- Closes the top and both long sides of a 120 V switch enclosure on a robot, and shows its state.
- Datum: middle of the enclosure's underside; x right, y forward, z up.
- Base: 87 mm wide over its low sides; ends at y = ±175, 79 mm wide and 76 mm high. M4 nuts in both sides at y = -150, 0 and 150, z = 12.
- Breaker: its nose, 18 by 45 mm, rises to z = 79 at x = -9, y = 70. Toggle and test button must be usable with the cover on.
- Grommet on the left side at y = -30, z = 48, with a 24 mm flange. Its leads stay connected when the cover lifts.
- A pilot lamp and a reset button, M12 necks, heads 18 and 26 mm across, must face right, behind the breaker.
- Touchable metal: needs an earth wire.
- Room: 100 mm wide, 380 mm long, 90 mm high. 20 a year.

The cover must lift straight off without a lead being undone at the wall. A plain inverted U does that: 1.5 mm 5052, laser-cut, two bends, powder-coated. It is 90 mm wide, so its inside matches the base's 87 mm, and 350 mm long. The roof's underside is at z = 76.5, 0.5 mm above the ends. The bends have a 5 mm inside radius, kinder to a hand than a sharp fold.

- **Screws:** three 5 mm holes a side, reached from outside.
- **Grommet:** a 28 mm wide slot, open at the lower edge and rising to z = 62, drops over its flange.
- **Breaker:** a 19 by 46.5 mm window leaves under 1 mm round the nose, so no finger gets in.
- **Lamp and button:** 12.2 mm holes at y = -135 and -75, z = 47. At 60 mm apart the two heads stay well clear of each other.
- **Earth:** a 5 mm hole in the roof for a pressed-in stud.

The model, in CadQuery:

```python
"""Switch box cover."""

import cadquery as cq

BOX = (90, 350, 78)
BOX_T = 1.5
BOX_EDGE = 5
DIN_Y = 70
DIN_MODULES = ("Safety relay", "Breaker", "Contactor", "Contactor")
BOX_COVER_SCREWS, BOX_COVER_SCREW_Z = (-150, 0, 150), 12
BOX_SIGNAL_PORT = (-30, 48)
SMALL_PORT_D = 20
COVER_EARTH_Y = -130
BOX_LAMPS = [(-135, 47), (-75, 47)]
MODULE_W = 18
MODULE_NOSE = 45
MODULE_X = [(k - 1.5) * MODULE_W for k in range(len(DIN_MODULES))]


def rounded_block(width, length, top, radius):
    """A block from z = 1 up to top, with its two long upper edges rounded."""
    return (
        cq.Workplane("XY", origin=(0, 0, 1))
        .box(width, length, top - 1, centered=(True, True, False))
        .edges("|Y and >Z")
        .fillet(radius)
    )


t, (w, length, h) = BOX_T, BOX
cover = rounded_block(w, length, h, BOX_EDGE + t).cut(
    rounded_block(w - 2 * t, length, h - t, BOX_EDGE)
)

screws = (
    cq.Workplane("YZ")
    .pushPoints([(y, BOX_COVER_SCREW_Z) for y in BOX_COVER_SCREWS])
    .circle(2.5)
    .extrude(w, both=True)
)
lamps = (
    cq.Workplane("YZ", origin=(w / 2, 0, 0))
    .pushPoints(BOX_LAMPS)
    .circle(6.1)
    .extrude(-t)
)
signal_port = (  # it drops over the grommet
    cq.Workplane("YZ", origin=(-w / 2, 0, 0))
    .center(BOX_SIGNAL_PORT[0], 0)
    .slot2D(2 * BOX_SIGNAL_PORT[1] + SMALL_PORT_D + 8, SMALL_PORT_D + 8, 90)
    .extrude(t)
)
breaker = (  # the breaker's toggle and test button stand out here
    cq.Workplane("XY", origin=(MODULE_X[DIN_MODULES.index("Breaker")], DIN_Y, h))
    .box(MODULE_W + 1, MODULE_NOSE + 1.5, 2 * t)
)
earth = cq.Workplane("XY", origin=(0, COVER_EARTH_Y, h)).circle(2.5).extrude(-t)

result = cover.cut(screws).cut(lamps).cut(signal_port).cut(breaker).cut(earth)
```
